Please design the upright shell of a turning camera head. It is part of a flameproof room that is tested at 15 bar.

Heights are from its lower end. A bearing hub, 152.4 mm across and 16 thick, is welded into the bottom and must sit at a fixed depth. The lowest 15 mm turn inside a fixed ring of 161 bore. At 163 mm a cross axis passes through: two bearing bosses with 59.8 mm spigots are welded in, one on each side. The drives inside need 146 mm of clear diameter. On top, at 322 mm, sits a screwed lid with an M154 x 2 thread that reaches 22 mm down, and an O-ring under its rim.

It stands in rain, foam and heat. 200 a year.

The fixed ring and the drives leave a wall between 146 and 161 mm. I take 159 outside, which runs 1 mm clear of the ring, and 151 inside: a 4 mm wall, turned from 304 tube. Stainless suits both the welding and the weather.

The bottom is bored to 152.5 for 16 mm. The hub slides in and stops on the shoulder, which fixes its depth before welding. At the top, the M154 x 2 thread starts 4 mm down. The plain mouth above it squeezes the O-ring. The wall is thinnest in the thread's relief, 2.2 mm; there the test pressure makes 1.5 x 77.3 / 2.2 = 53 MPa, which 304 bears.

Two 60 mm holes, in line at 163 mm, take the bosses. The outside is polished after welding.

CAD program (CadQuery, mm):

```python
"""Column."""

import cadquery as cq

COLUMN_D = 159
COLUMN_Z = 940
CAP_Z = 1262
CAMERA_Z = 1103

HUB_T = 16
CAP_THREAD = 22
BOSS_HOLE = 60

h = CAP_Z - COLUMN_Z
floor = h - CAP_THREAD - 5

# The half section: corners (diameter, z)
section = [
    (152.5, 0.5),
    (153.5, 0),
    (COLUMN_D - 1, 0),
    (COLUMN_D, 0.5),
    (COLUMN_D, h),
    # The plain bore before the inside thread. It squeezes an O-ring that lies in the relief of the outside thread.
    (155.2, h),
    (154.2, h - 0.5),
    (154.2, h - 4),
    (154, h - 4),
    # The inside thread, to the floor of its relief
    (154, floor + 4),
    (154.6, floor + 4),
    (154.6, floor),
    (151, floor),
    (151, HUB_T),  # the hub stops on this shoulder
    (152.5, HUB_T),
]

column = (
    cq.Workplane("XZ")
    .polyline([(d / 2, z) for d, z in section])
    .close()
    .revolve(360, (0, 0, 0), (0, 1, 0))
)

boss_hole = (
    cq.Workplane("YZ", origin=(0, 0, CAMERA_Z - COLUMN_Z))
    .circle(BOSS_HOLE / 2)
    .extrude(80, both=True)
)

result = column.cut(boss_hole)
```
